A vertical stage finds its zero at the bottom of its travel, where an inductive sensor must see the moving knee. The knee's plate doesn't reach over the sensor, so something has to.

- The knee's plate is aluminium, with two M4 threads 22 and 40 mm inboard of its right edge, in line with the sensor.
- The sensor is 8 mm across and looks straight up. Its axis is 52 mm outboard of that edge.
- It switches at 6 mm, and at the bottom of travel its face is 6 mm below the plate's top surface.
- A fixed gusset between plate and sensor then lies 16 mm below that surface on the sensor's line, and rises 0.65 mm per mm toward the rear.
- Speed is 25 mm/s and there is no contact. The switching height must repeat from day to day.
- One per machine, 300 a year.

If the target lies on top of the knee's plate, its underside is level with the plate's surface, which is exactly the height the sensor needs. No bend is required, and so there is no bend tolerance in the zero point.

It is a flat strip of 2 mm steel, 112 × 24 mm, cut by laser. The width is three times the sensor's diameter and more than three times its 6 mm range, so a small sideways error doesn't shift the switching point. The end reaches 12 mm past the sensor's axis for the same reason.

The strip overhangs the plate by 64 mm. Its own weight bends it about 0.002 mm, so it needs no stiffening. Its rear edge passes 8 mm above the gusset.

Two 4.5 mm holes take the M4 screws, and the corners are rounded to 3 mm for the fitter's hands.

The model, in CadQuery:

```python
"""Home flag, in the machine's coordinates: x to the right, y to the rear, z up.

The knee plate's right edge is at x = 145, its top surface at z = 412, and the sensor's line at y = 412.
The knee is drawn 30 above the bottom of its travel.
"""

import cadquery as cq

CLEAR = {3: 3.4, 4: 4.5, 5: 5.5, 6: 6.6, 8: 9}

BRACKET_T = 2
SEAT = 1
COLUMN_X, BED_Z = 44, 431
Y_SLIDE_CARRIAGE_HALF = 103
X_SLIDE_THICK = 20
SENSOR_H = 35
GUSSET_T = 15
BED_UNDER = BED_Z + SEAT - X_SLIDE_THICK
Z_HOME_X, Z_HOME_Y = COLUMN_X + Y_SLIDE_CARRIAGE_HALF + GUSSET_T, 412
HOME_FLAG_W, HOME_FLAG_SCREWS = 24, [(x, Z_HOME_Y) for x in (105, 123)]

left = HOME_FLAG_SCREWS[0][0] - 8
right = Z_HOME_X + SENSOR_H + HOME_FLAG_W / 2

result = (
    cq.Workplane("XY", origin=(left, Z_HOME_Y - HOME_FLAG_W / 2, BED_UNDER))
    .box(right - left, HOME_FLAG_W, BRACKET_T, centered=False)
    .edges("|Z")
    .fillet(3)
    .faces(">Z")
    .workplane(origin=(0, 0, 0))
    .pushPoints(HOME_FLAG_SCREWS)
    .hole(CLEAR[4])
)
```
